The shaft of a drone motor holds the rotating bell down against 120 N of propeller lift, in rain and spray; the bell drives the propeller directly, so the shaft carries hardly any torque. Heights are from the motor's mounting face: two bearings of 12 mm bore lie at 1 to 9 and 33 to 41 mm, the bell has a 12 mm bore from 42.5 mm up to an 18.5 mm recess at 48 to 50 mm, and the propeller, with a 10 mm bore and a hub 10 mm high, sits on the bell at 50 mm. A spacer 24 mm long stands between the bearings' inner rings, and a 1.5 mm shim between the upper ring and the bell, both with a 12.1 mm bore. Below the lower bearing, a 15 mm retaining disc is held by an M5 screw; the yearly need is 800 shafts.

Lift tries to pull the bell off upward, so the shaft has a head above it: 18 mm across and 1.8 mm thick. It ends 0.2 mm below the propeller's seat, so the propeller rests on the bell and not on the shaft. I turn it from stainless 303, which cuts cleanly and stands the wet.

Through the bearings it is 12 mm across. Inside the bell it grows to 12.04 mm for a press fit, and above the head a 9.95 mm pilot centres the propeller. The pilot is 8 mm high and stays inside the 10 mm hub.

At the bottom the shaft stops 0.5 mm inside the bearing's face, so the disc clamps the inner ring and not the shaft's end. The M5 thread is 12 mm deep; 120 N on its core of about 13 mm² is 9 MPa.

The model, in FreeCAD:

```python
"""Motor shaft. Its head bears the lift; the M5 thread below takes the retainer's screw."""

import FreeCAD as App
import Part
from FreeCAD import Vector

LEAD_IN = 0.6
MOTOR_H = 50
BEARING_BORE = 12
BEARING_W = 8
BEARING_Z = (1, 33)
HUB_TOP = BEARING_Z[1] + BEARING_W
SHIM_T = 1.5
BELL_Z = HUB_TOP + SHIM_T
SHAFT_PRESS = 12.04
SHAFT_HEAD = 18
SHAFT_HEAD_H = 2
SHAFT_PILOT = 9.95
SHAFT_PILOT_H = 8
SHAFT_END, SHAFT_THREAD = BEARING_Z[0] + 0.5, 12


def turned(profile):
    """A half section (radius, z), to be revolved about z."""
    points = [Vector(r, 0, z) for r, z in profile]
    return Part.Face(Part.makePolygon(points + points[:1]))


SHAFT_TOP = MOTOR_H + SHAFT_PILOT_H
SHAFT_OUTSIDE = [(BEARING_BORE / 2 - LEAD_IN, SHAFT_END), (BEARING_BORE / 2, SHAFT_END + LEAD_IN), (BEARING_BORE / 2, BELL_Z), (SHAFT_PRESS / 2, BELL_Z + LEAD_IN),
                 (SHAFT_PRESS / 2, MOTOR_H - SHAFT_HEAD_H), (SHAFT_HEAD / 2, MOTOR_H - SHAFT_HEAD_H), (SHAFT_HEAD / 2, MOTOR_H - 0.2), (SHAFT_PILOT / 2, MOTOR_H - 0.2),
                 (SHAFT_PILOT / 2, SHAFT_TOP - LEAD_IN), (SHAFT_PILOT / 2 - LEAD_IN, SHAFT_TOP)]
SHAFT_DRILL, SHAFT_DRILL_DEPTH = 4.2, 16

thread, floor = SHAFT_END + SHAFT_THREAD, SHAFT_END + SHAFT_DRILL_DEPTH
section = turned([*SHAFT_OUTSIDE, (0, SHAFT_TOP), (0, floor + 0.3 * SHAFT_DRILL), (SHAFT_DRILL / 2, floor), (SHAFT_DRILL / 2, thread), (5 / 2, thread), (5 / 2, SHAFT_END)])
shaft = section.revolve(Vector(0, 0, 0), Vector(0, 0, 1), 360)

result = shaft
Part.show(result)
```
